- Closes the wiring channel of a rotor drive and keeps its motor from working upward.
- Datum: rotor axis, ground at z = 0, +x outboard.
- Motor: 8.5 mm across, axis at x = -11.58, top at z = 44. Two 0.8 mm leads leave its top and turn inboard.
- Motor cage: outside radius 5.5, top at z = 41.
- Channel to be covered: 8.2 mm wide with sides up to z = 37. From x = -29.5 it narrows to 5.4 mm at x = -35, and runs on to its end at x = -39.5, where the sides are z = 34.8 high and the leads go out. Inside, the cover's screw boss has the room from the wall at y = -3.0 to a fence at y = 1.1; the leads lie beyond the fence.
- Screw: 1.7 x 8 mm, from below at (-23.5, -0.9); the seat for the cover is at z = 29.5.
- Propeller blades sweep above z = 49.
- Landing upside down, the motor pushes up with 2 N.
- 400,000 a year, four per craft. The owner removes it to change a motor.

One screw has to hold both cover and motor, so the cover is a box over the channel with a raised hood that reaches over the motor's edge. The hood's side walls end 0.4 mm above the motor. They do not press on it, but they stop it after a small movement. They overlap its rim by only about half a millimetre a side, so the motor's fit in its cage must do most of the holding.

The hood's top is at z = 48. That leaves room for the leads to bend over, and about 1 mm to the blades, which is tight. The walls are 0.7 mm, enough for a 2 N load. The screw boss is 3.8 mm across at the top, narrows slightly down to the seat at z = 29.5 and is tied to the hood's side, so it does not stand alone.

Nylon bears the warmth of the motor beside it. The open edge steps along one continuous line, and the inside widens toward it, so the mould needs no slide.

The model, in FreeCAD:

```python
"""Pod cover."""

import math

import FreeCAD as App
import Part
from FreeCAD import Vector

WALL = 1.0
LEAD_IN = 0.3
DRAFT = 1
PIN_DRAFT = 0.7
SHUT_DRAFT = 3.5
PILOT_D = 1.4
PILOT_L = 7.7
BOSS_D = 3.8
ARM_Z, ARM_W = 31, 3
ARM_TOP, ARM_BOTTOM = ARM_Z + ARM_W / 2, ARM_Z - ARM_W / 2
SOCKET_DEPTH = 10
SOCKET_WALL = 1.2
MOTOR_L = 20
DECK_TOP = 24
CAGE_TOP = 41
NUB_X = -23.5
TAIL_END = -39.5
LEAD_WAY_H = 1.1
NUB_Y = -0.9
SOCKET_TOP = ARM_TOP + SOCKET_WALL
SOCKET_W, SOCKET_END = ARM_W + 2 * SOCKET_WALL, TAIL_END + SOCKET_DEPTH
MOTOR_TOP, TIP_TOP = DECK_TOP + MOTOR_L, SOCKET_TOP + LEAD_WAY_H
BOX_W, BOX_TIP_W, BOX_Z, BOX_TOP, BOX_TIP_Z, BOX_FRONT = 10.8, 8.4, 26, 39.5, (29, 36.5), -16.1
HOOD_W, HOOD_FOOT, HOOD_BACK, HOOD_FRONT, HOOD_TOP, HOOD_FALL, COVER_ROUND = 8.6, -26, -22.5, -12.8, 48, 0.6, 0.5
COVER_WALL, HOOD_LIP = 0.7, MOTOR_TOP + 0.4


def tan(degrees):
    return math.tan(math.radians(degrees))


def oblong(x0, x1, y0, y1):
    return [(x0, y0), (x1, y0), (x1, y1), (x0, y1)]


def polygon(points):
    """A flat face with these corners."""
    return Part.Face(Part.makePolygon([*points, points[0]]))


def across(points, width):
    """A side view of (x, z) points, extruded evenly to both sides of y = 0."""
    return polygon([Vector(x, -width / 2, z) for x, z in points]).extrude(Vector(0, width, 0))


def drafted(points, z0, z1, draft=DRAFT):
    """A plan at z0, extruded to z1 with its sides leaning in by the draft; a negative draft leans them out.

    The points run counterclockwise.
    """
    lean = abs(z1 - z0) * tan(draft)
    start = [Vector(x, y, z0) for x, y in points]
    count = len(start)
    inward = []
    for i in range(count):
        side = start[(i + 1) % count] - start[i]
        inward.append(Vector(-side.y / side.Length, side.x / side.Length, 0))
    end = []
    for i in range(count):
        m, n = inward[i - 1], inward[i]
        end.append(start[i] + (m + n) * (lean / (1 + m.dot(n))) + Vector(0, 0, z1 - z0))
    faces = [polygon(start), polygon(end)]
    for i in range(count):
        j = (i + 1) % count
        faces.append(polygon([start[i], start[j], end[j], end[i]]))
    return Part.makeSolid(Part.makeShell(faces))


def post(d, z0, z1, draft=DRAFT):
    """A round of diameter d at z0 that narrows by its draft toward z1."""
    length = abs(z1 - z0)
    return Part.makeCone(d / 2, d / 2 - length * tan(draft), length, Vector(0, 0, z0), Vector(0, 0, z1 - z0))


def pilot(z0, z1):
    """A screw's pilot hole from the face z0, with a lead-in."""
    r, step = PILOT_D / 2, math.copysign(LEAD_IN, z1 - z0)
    axis = Vector(0, 0, step)
    lead_in = Part.makeCone(r + LEAD_IN / 2, r, LEAD_IN, Vector(0, 0, z0), axis)
    hole = Part.makeCone(r, r - abs(z1 - z0) * tan(PIN_DRAFT), abs(z1 - z0) - LEAD_IN, Vector(0, 0, z0 + step), axis)
    return lead_in.fuse(hole)


COVER_EDGE = [(TAIL_END - 20, BOX_TIP_Z[0]), (TAIL_END, BOX_TIP_Z[0]), (SOCKET_END + 1.5, BOX_Z), (BOX_FRONT - 0.9, BOX_Z), (BOX_FRONT, CAGE_TOP + 0.3),
              (BOX_FRONT + 1.3, HOOD_LIP), (HOOD_FRONT, HOOD_LIP), (HOOD_FRONT - 0.4, HOOD_TOP + 2)]


def cover_body(inset=0.0):
    """Box and hood, filled, and running on past the open edge."""
    a, b, h, far, tip = BOX_W / 2 - inset, BOX_TIP_W / 2 - inset, HOOD_W / 2 - inset, HOOD_FRONT + 3, TAIL_END - 0.1 + inset
    plan = [(tip, -b), (SOCKET_END, -a), (far, -a), (far, a), (SOCKET_END, a), (tip, b)]
    roof = [(TAIL_END - 1, 0), (far, 0), (far, BOX_TOP - inset), (SOCKET_END - 1.5, BOX_TOP - inset), (TAIL_END - 1, BOX_TIP_Z[1] - inset)]
    hood = [(HOOD_FOOT + inset - 0.7, BOX_TOP - 2), (far, BOX_TOP - 2), (far, HOOD_TOP - HOOD_FALL - inset), (HOOD_BACK + 0.7 * inset, HOOD_TOP - inset)]
    body = drafted(plan, BOX_Z - 1, BOX_TOP + 1, PIN_DRAFT).common(across(roof, 2 * BOX_W))
    upper = drafted(oblong(HOOD_FOOT - 2, far, -h, h), BOX_TOP - 2, HOOD_TOP + 1).common(across(hood, 2 * BOX_W))
    body = body.fuse(upper).removeSplitter()
    if not inset:
        shoulders = []
        for e in body.Edges:
            p = e.CenterOfMass
            lengthwise = abs(e.Vertexes[-1].Y - e.Vertexes[0].Y) < 0.5 * e.Length
            least_y = h - 1 if p.z > BOX_TOP + 1 else h + 0.1
            if p.z > BOX_TIP_Z[1] and p.x < far - 1 and lengthwise and abs(p.y) > least_y:
                shoulders.append(e)
        body = body.makeFillet(COVER_ROUND, shoulders)
    return body


def cover_mouth():
    """The opening in the cover's tip, which sits on the channel's sides at their end; the leads pass under it."""
    half = SOCKET_W / 2 + 0.1
    return drafted(oblong(TAIL_END - 1, TAIL_END + 2, -half, half), TIP_TOP, BOX_TIP_Z[0] - 1, -SHUT_DRAFT)


def make_pod_cover():
    cover = cover_body().cut(cover_body(COVER_WALL)).cut(cover_mouth())
    cover = cover.cut(across([*COVER_EDGE, (0, HOOD_TOP + 2), (0, 0), (COVER_EDGE[0][0], 0)], 2 * BOX_W))
    # screw boss, tied to the hood's side
    nub = Vector(NUB_X, NUB_Y, 0)
    tie = drafted(oblong(-BOSS_D / 2, WALL / 2, -HOOD_W / 2, 0), HOOD_TOP, BOX_TOP - COVER_WALL, PIN_DRAFT)
    boss = post(BOSS_D, HOOD_TOP, ARM_BOTTOM, PIN_DRAFT).fuse(tie).removeSplitter().translated(nub)
    cover = cover.fuse(boss.common(cover_body(COVER_WALL / 2))).removeSplitter()
    cover = cover.cut(pilot(ARM_BOTTOM, ARM_BOTTOM + PILOT_L).translated(nub))
    return cover.removeSplitter()


result = make_pod_cover()
Part.show(result)
```
